We need the welded-on oil port for our hydraulic cylinders. It sits on the outside of a steel cylinder body, 90 mm across at one end and 100 mm at the other, in a flat round seat sunk 4 mm below the crown. The seat can be cut to your diameter. A 14 mm oil way continues into the body on the same axis.

The connection is ISO 9974-1, M22 × 1.5, sealing on the face. Fittings and hollow bolts enter 12 mm. Some ports carry a valve block that lies flat on the face and must clear the cylinder beside it, so keep the face at least 14 mm above the crown.

Pressure reaches 250 bar. The arm works outdoors in salt and grit. Each has six ports: 3,600 a year.

The port must seal on its face, and welding would distort a finished face and thread. So the blank is plain S355 bar, sawn to length and welded in. Its face is then milled and its thread tapped in one set-up, which keeps the two square to each other.

The boss is 32 mm in diameter and 20 mm long. With 4 mm sunk in the seat, its face stands 16 mm above the crown, more than the 14 mm asked. Outside the M22 thread 5 mm of wall remains. At 250 bar so thick a ring is stressed most at its bore, to 25 × (16² + 11²)/(16² − 11²) = 70 MPa, a fifth of the steel's yield. The wall also leaves a flat ring for the seal.

The thread is 14.5 mm deep in a 17 mm flat-bottomed hole, so a 12 mm fitting never bottoms. Below it the 14 mm way runs through to meet the drilling in the body.

CAD program (build123d, mm):

```python
"""Port boss. Its foot is at z = 0, on the seat's floor 4 mm below the crown; its sealing face is on top."""

from collections import namedtuple
from build123d import *

Boss = namedtuple("Boss", "od bore length mouth", defaults=(1,))  # mouth: not used here, the port has no chamfer
Drilled = namedtuple("Drilled", "place d depth pitch thread flat", defaults=(0, 0, False))
PORT_BOSS = Boss(32, 22, 20)
PORT_PITCH = 1.5
PORT_WAY = 14
UP = (Align.CENTER, Align.CENTER, Align.MIN)
DOWN = (Align.CENTER, Align.CENTER, Align.MAX)
OVER = Rot(180, 0, 0)


def drill(holes):
    for hole in holes:
        core = hole.d - hole.pitch
        with Locations(hole.place):
            Cylinder(core / 2, hole.depth, align=DOWN, mode=Mode.SUBTRACT)
            if hole.pitch:
                Cylinder(hole.d / 2, hole.thread, align=DOWN, mode=Mode.SUBTRACT)
        if not hole.flat:
            with Locations(hole.place * Pos(0, 0, -hole.depth) * OVER):
                Cone(core / 2, 0, 0.3 * core, align=UP, mode=Mode.SUBTRACT)


PORT_FACE = Pos(0, 0, PORT_BOSS.length)
PORT_BOSS_HOLES = [Drilled(PORT_FACE, PORT_WAY, PORT_BOSS.length + 1), Drilled(PORT_FACE, PORT_BOSS.bore, 17, PORT_PITCH, 14.5, True)]
size = PORT_BOSS
holes = PORT_BOSS_HOLES

with BuildPart() as part:
    Cylinder(size.od / 2, size.length, align=UP)
    drill(holes)

result = part.part
```
